An upright partition parts a pre-aligner's moving stages from its motor drivers and vacuum fittings and carries the latter, about 0.2 kg. With x from the case's centre line, y from the panel's face and z from the base's underside, the deck reaches x = 83 and a motor sweeps out to x = 118 from y = 131 to 293, up to z = 84; fixings are the base's top at z = 10 and the far plate at y = 302. Three drivers (55 x 42) centre on y = 150, 207 and 264 at z = 108, valve, filter, tee and a hose clip's screw on (y, z) = (54, 65), (98, 73), (98, 133) and (161, 134), and two cable clamps hang from z = 145 at x = 39 and 66, y = 165, under cover sheets at z = 154, while a hose elbow crosses at y = 50, z = 133; 300 are needed a year.

One 2 mm aluminium sheet does it all, laser-cut with three bends. The 5052-H32 bends at a 2 mm inside radius, and left bare it carries the earth.

- **Place:** its inner face is at x = 85, 2 mm outside the deck.
- **Outline:** it stands on a foot from y = 42 to 110, ahead of the sweeping motor. From there a strip with its lower edge at z = 86 passes 2 mm over the motor to a flange on the far plate, so it is held at both ends. The front corner stops at z = 80 to let the elbow through.
- **Shelf:** 24 mm wide, folded inward to x = 24 with its top at z = 147. The clamps hang beneath it and the cover sheets pass above.
- **Threads:** 2 mm is thin for M3, so nineteen 4.2 mm holes take clinch nuts.

The model, in CadQuery:

```python
"""Driver plate. Parts the stages from the drivers and the vacuum circuit: a foot, an end flange and a shelf for the fixed clamps."""

import math
import cadquery as cq

CASE_H = 165
DEPTH = 350
BASE_T = 10
FLANGE = 21
CASE_D = DEPTH - 2 * FLANGE
PANEL_T = 8
FAR_T = 6
BAR_YS = (PANEL_T, CASE_D - FAR_T)
THREAD = {2.5: (0.45, 2.9, 5, 5.6), 3: (0.5, 3.4, 6.2, 6.72), 4: (0.7, 4.5, 8, 8.96)}
CLINCH_HOLE = 4.2
VAC_AT = (93, 65)
SWITCH_PORT = (14, -32)
CLAMP_PITCH = 20
FIXED_CLAMP_XS, FIXED_CLAMP_Y = (39, 66), 165
PLATE_X, SHEET_T, PLATE_TOP, PLATE_SHELF_YS = 85, 2, 147, (FIXED_CLAMP_Y - 16, FIXED_CLAMP_Y + 8)
PLATE_FACE, PLATE_FLANGE, PLATE_SHELF_L, PLATE_SCREW_X = PLATE_X + SHEET_T, 18, 63, PLATE_X + 12
PLATE_FOOT_YS, PLATE_STRIP_ZS, PLATE_STEP, PLATE_EDGE_Z, BEND_LEG = (42, 110), (86, 132), (80, 80), 140, 10
DRIVER_YS = (150, 207, 264)
DRIVER_Z = 108
DRIVER_PITCH = 48
VALVE_AT = (54, VAC_AT[1])
FILTER_AT = (98, 73)
TEE_AT = (98, CASE_H + SWITCH_PORT[1])
HOSE_CLIP_AT = (161, 134)


def row(count, pitch, middle=0):
    return [middle + (k - (count - 1) / 2) * pitch for k in range(count)]


def pair(pitch, middle=0):
    return row(2, pitch, middle)


def grid(us, vs):
    return [(u, v) for u in us for v in vs]


def shifted(points, by):
    return [(u + by[0], v + by[1]) for u, v in points]


CLAMP_HOLES = grid(pair(CLAMP_PITCH), [0])
FIXED_CLAMPS = grid(FIXED_CLAMP_XS, [FIXED_CLAMP_Y])
FIXED_CLAMP_HOLES = [hole for clamp in FIXED_CLAMPS for hole in shifted(CLAMP_HOLES, clamp)]
PLATE_FOOT_HOLES, PLATE_END_HOLES = grid([PLATE_SCREW_X], (50, 100)), grid([PLATE_SCREW_X], (96, 122))
DRIVER_HOLES = [(y, DRIVER_Z) for middle in DRIVER_YS for y in pair(DRIVER_PITCH, middle)]
VALVE_HOLES, FILTER_HOLES, TEE_HOLES = [(-5, 7), (6, -6)], [(-6.5, -14), (6.5, 14)], [(-7, -7), (7, -7)]
TEE_HOLES = [(-7, -7), (7, -7)]
FITTING_HOLES = shifted(VALVE_HOLES, VALVE_AT) + shifted(FILTER_HOLES, FILTER_AT) + shifted(TEE_HOLES, TEE_AT)
PLATE_FACE_HOLES = [*DRIVER_HOLES, *FITTING_HOLES, HOSE_CLIP_AT]


def prism(corners, workplane, deep):
    """An outline of (u, v) or (u, v, radius) corners, extruded from a workplane."""
    points = [corner[:2] for corner in corners]
    sketch = cq.Sketch().polygon(points + points[:1])
    for u, v, radius in (corner for corner in corners if len(corner) == 3):
        sketch = sketch.reset().vertices(cq.selectors.NearestToPointSelector((u, v, 0))).fillet(radius)
    return workplane.placeSketch(sketch.reset()).extrude(deep)


def bent(corner, legs, t):
    """The section of a sheet bent square at an inside radius of t: its outer corner, and the signed lengths of both legs."""
    (u, v), (du, dv) = corner, legs
    tu, tv = math.copysign(t, du), math.copysign(t, dv)
    return [(u, v, 2 * t), (u + du, v), (u + du, v + tv), (u + tu, v + tv, t), (u + tu, v + dv), (u, v + dv)]


end, foot, strip, shelf = BAR_YS[1], PLATE_FOOT_YS, PLATE_STRIP_ZS, PLATE_SHELF_YS
low, far, (step_y, step_z) = BASE_T + BEND_LEG, end - BEND_LEG, PLATE_STEP
outline = [(foot[0], low), (foot[1], low), (foot[1], strip[0], 4), (far, strip[0]), (far, strip[1]), (shelf[1], strip[1], 2),
           (shelf[1], PLATE_EDGE_Z), (step_y, PLATE_EDGE_Z, 3), (step_y, step_z, 4), (foot[0], step_z, 3)]
foot_section = bent((PLATE_X, BASE_T), (PLATE_FLANGE, BEND_LEG), SHEET_T)
end_section = bent((PLATE_X, end), (PLATE_FLANGE, -BEND_LEG), SHEET_T)
shelf_section = bent((PLATE_FACE, PLATE_TOP), (-PLATE_SHELF_L, PLATE_EDGE_Z - PLATE_TOP), SHEET_T)

plate = (
    prism(outline, cq.Workplane("YZ", origin=(PLATE_X, 0, 0)), SHEET_T)
    .union(prism(foot_section, cq.Workplane("XZ", origin=(0, foot[1], 0)), foot[1] - foot[0]))
    .union(prism(end_section, cq.Workplane("XY", origin=(0, 0, strip[0])), strip[1] - strip[0]))
    .union(prism(shelf_section, cq.Workplane("XZ", origin=(0, shelf[1], 0)), shelf[1] - shelf[0]))
)

foot_holes = cq.Workplane("XY", origin=(0, 0, BASE_T)).pushPoints(PLATE_FOOT_HOLES).circle(THREAD[3][1] / 2).extrude(SHEET_T)
face_holes = cq.Workplane("YZ", origin=(PLATE_X, 0, 0)).pushPoints(PLATE_FACE_HOLES).circle(CLINCH_HOLE / 2).extrude(SHEET_T)
end_holes = cq.Workplane("XZ", origin=(0, end, 0)).pushPoints(PLATE_END_HOLES).circle(CLINCH_HOLE / 2).extrude(SHEET_T)
clamp_holes = cq.Workplane("XY", origin=(0, 0, PLATE_TOP)).pushPoints(FIXED_CLAMP_HOLES).circle(CLINCH_HOLE / 2).extrude(-SHEET_T)

result = plate.cut(foot_holes).cut(face_holes).cut(end_holes).cut(clamp_holes)
```
